An 8 mm class rod (ground to 7.95) slides in and out of an aluminium crankcase and needs a bearing. Stroke is 25.4 mm at 72 strokes a minute, about 0.1 m/s at most, in dry and very pure helium where no oil or grease is allowed. Side load reaches 27 N. Measured from the crankcase's front face, a rod seal ends at 8.8 mm and the crank cavity begins at 45 mm; the bearing goes between them. Its pocket is bored 14 mm from the front to whatever depth you ask for, and continues at 12 mm. The seal leans on the bearing and pushes it inward with up to 145 N. It should last 10,000 hours. We need 600 a year.

Dry helium rules out anything that lives on oil, so I choose PEEK filled with carbon fibre and PTFE, which runs unlubricated against a ground steel rod. The load is light: 27 N over 8 × 25 mm is 0.14 MPa.

Wear decides the grade. In 10,000 hours the rod slides about 2,200 km. Plain PEEK loses roughly 5 × 10⁻⁶ mm³ per newton and metre when dry, which at a steady 27 N would be 1.5 mm off the bore, so it won't do. The filled grade must stay under 3 × 10⁻⁷, which keeps the wear to 0.09 mm. That figure has to hold in dry helium, where graphite fillers stop lubricating, so it needs the maker's data or a wear test before the bushes are ordered.

It's a plain bush, 25 mm long. That is three times the rod's diameter, enough to keep the rod from cocking, and it fits the 36 mm between seal and cavity. The bore is 8.00 mm, which leaves 0.05 mm of play.

The outside is 13.95 mm, 0.05 under the pocket, so that a film of epoxy can hold it. Bore the pocket 33.8 mm deep from the front face: 8.8 mm to the end of the seal and 25 mm for the bush. The seal's 145 N goes into the step at the bottom of the pocket, at about 8 MPa. A 0.5 mm chamfer on that end helps the bush into its hole.

I turn and ream it in one chucking, so that bore and outside share an axis.

CAD program (FreeCAD, mm):

```python
"""Rod guide. z = 0 is its seal end, 8.8 mm inside the crankcase's front face; z points inward."""

import FreeCAD as App
import Part
from FreeCAD import Vector

PLAY = 0.05
BREAK = 0.5  # edge chamfer
ROD_D = 8
GUIDE = (14, 25)


def guide(seat, length):
    p = Part.makeCylinder((seat - PLAY) / 2, length)
    top = [e for e in p.Edges if abs(e.CenterOfMass.z - length) < 0.001]
    p = p.makeChamfer(BREAK, top)
    return p.cut(Part.makeCylinder(ROD_D / 2, length + 2, Vector(0, 0, -1)))


result = guide(*GUIDE)
Part.show(result)
```
